A drone's motor bell hangs on this part, which holds it in two bearings at up to 4,200 rpm. From the lower bearing's underside, the stack to be clamped is a bearing 8 mm wide, a 7 mm spacer, a second bearing, a 4 mm spacer and the bell's 6 mm thick hub, 33 mm in all; the bearings have 12 mm bores and the hub 11.97 mm, an M5 screw with a 15 mm washer closes the stack from below, and the propeller's seat leaves a recess above it, 18.1 mm wide and 2.3 mm deep. The propeller pulls up with 284 N at most, its torque goes straight from bell to propeller, and rain gets in; 12,000 are needed a year.

No torque passes here, so the shaft is really a bolt that must run true. I turn it from 303 stainless bar, which resists the rain, and grind the 12 mm bearing seat.

A head 18 mm across and 2 mm high sits on the bell's hub and fits the recess above. The bell lifts against it, which adds only 284 / (π x 11.4 x 2) = 4 MPa to the shear that the end screw's clamping puts in the head, whose root is 11.4 mm across.

Tool and wheel leave a radius in the corner under the head, and the hub's bore has no chamfer to clear it: in a plain corner, a radius of 0.2 mm would let the head ride on the bore's edge, up to 0.2 mm off the hub. So a relief groove runs right under the head, 2 mm wide and 0.3 mm deep, with a radius of 0.2 mm at most in its corner. That radius ends 5.9 mm from the axis and the bore's edge lies at 5.985 mm, so it clears the edge by 0.085 mm; in a groove only 0.2 mm deep it would reach out to 6 mm, past the edge. The groove leaves 4 mm of the hub's bore pressed.

The lower end stops 0.3 mm inside the lower bearing. If it stood flush or proud, the end screw's washer could meet the shaft before it clamped the rings. As it is, the screw draws bearings, spacers and hub together against the head.

The M5 thread is 12 mm deep. In the screw's 14.2 mm2, the thrust adds 20 MPa. A small chamfer leads the shaft into the bearings, and the pressed hub keeps the bell centred.

The model, in build123d:

```python
"""Motor shaft, head up. The lower bearing's underside lies at z = 54."""

from collections import namedtuple
from math import radians, tan
from build123d import *

bearing_z = (54, 69)
bearing_bore = 12
bell_top = 87
shaft_head_d = 18
shaft_head_h = 2
shaft_short = 0.3
relief_w, relief_depth, relief_r = 2, 0.3, 0.2  # the groove under the head, which keeps its corner's radius clear of the hub's bore
Z = Vector(0, 0, 1)
Drilled = namedtuple("Drilled", "at along d depth tap tap_depth sink ream", defaults=(0, 0, 0, 0))
coarse_pitch = {3: 0.5, 4: 0.7, 5: 0.8, 6: 1.0}


def tapped(at, along, size, depth):
    """A tapped hole, drilled three pitches deeper than its thread."""
    return Drilled(at, along, round(size - coarse_pitch[size], 1), depth + 3 * coarse_pitch[size] + 0.3 * size, size, depth)


def turning(corners):
    return 1 if sum(a[0] * b[1] - b[0] * a[1] for a, b in zip(corners, [*corners[1:], corners[0]])) > 0 else -1


def outline(corners, plane=Plane.XY):
    """A polygon; a corner with a third number is rounded to that radius."""
    with BuildSketch(plane) as sketch:
        Polygon(*[c[:2] for c in corners[::turning(corners)]], align=None)
        for c in corners:
            if len(c) > 2 and c[2]:
                fillet(sketch.vertices().sort_by_distance((c[0], c[1], 0))[0], c[2])
    return sketch.sketch


def half_section(corners):
    """Radius and height of a round piece, for a revolve about z."""
    return outline(corners, Plane.XZ)


def drill(holes):
    """Cuts drilled, reamed, tapped and countersunk holes from the part being built."""
    tools = []
    for h in holes:
        point = h.d / 2 / tan(radians(59))
        mouth = (h.tap or h.ream or h.d) / 2
        side = [(h.sink / 2, 0), (mouth, h.sink / 2 - mouth)] if h.sink else [(mouth, 0)]
        side += [(mouth, h.tap_depth), (h.d / 2, h.tap_depth), (h.d / 2, h.depth - point)] if h.tap else [(mouth, h.depth - point)]
        side += [(h.d / 2, h.depth - point)] if h.ream else []
        section = Face(Wire.make_polygon([(r, 0, z) for r, z in [(0, 0), *side, (0, h.depth)]]))
        tools.append(Solid.revolve(section, 360, Axis.Z).moved(Plane(Vector(h.at), z_dir=Vector(h.along)).location))
    add(tools, mode=Mode.SUBTRACT)


shaft_end = bearing_z[0] + shaft_short  # inside the lower bearing, so that the end screw clamps rings, spacers and bell cap against the shaft's head
shaft_outside = [(bearing_bore / 2 - 0.5, shaft_end), (bearing_bore / 2, shaft_end + 0.5), (bearing_bore / 2, bell_top - relief_w),
                 (bearing_bore / 2 - relief_depth, bell_top - relief_w), (bearing_bore / 2 - relief_depth, bell_top, relief_r), (shaft_head_d / 2, bell_top),
                 (shaft_head_d / 2, bell_top + shaft_head_h)]
shaft_hole = tapped((0, 0, shaft_end), Z, 5, 12)

with BuildPart() as shaft:
    revolve(half_section([(0, shaft_end), *shaft_outside, (0, bell_top + shaft_head_h)]), Axis.Z)
    drill([shaft_hole])

result = shaft.part
```
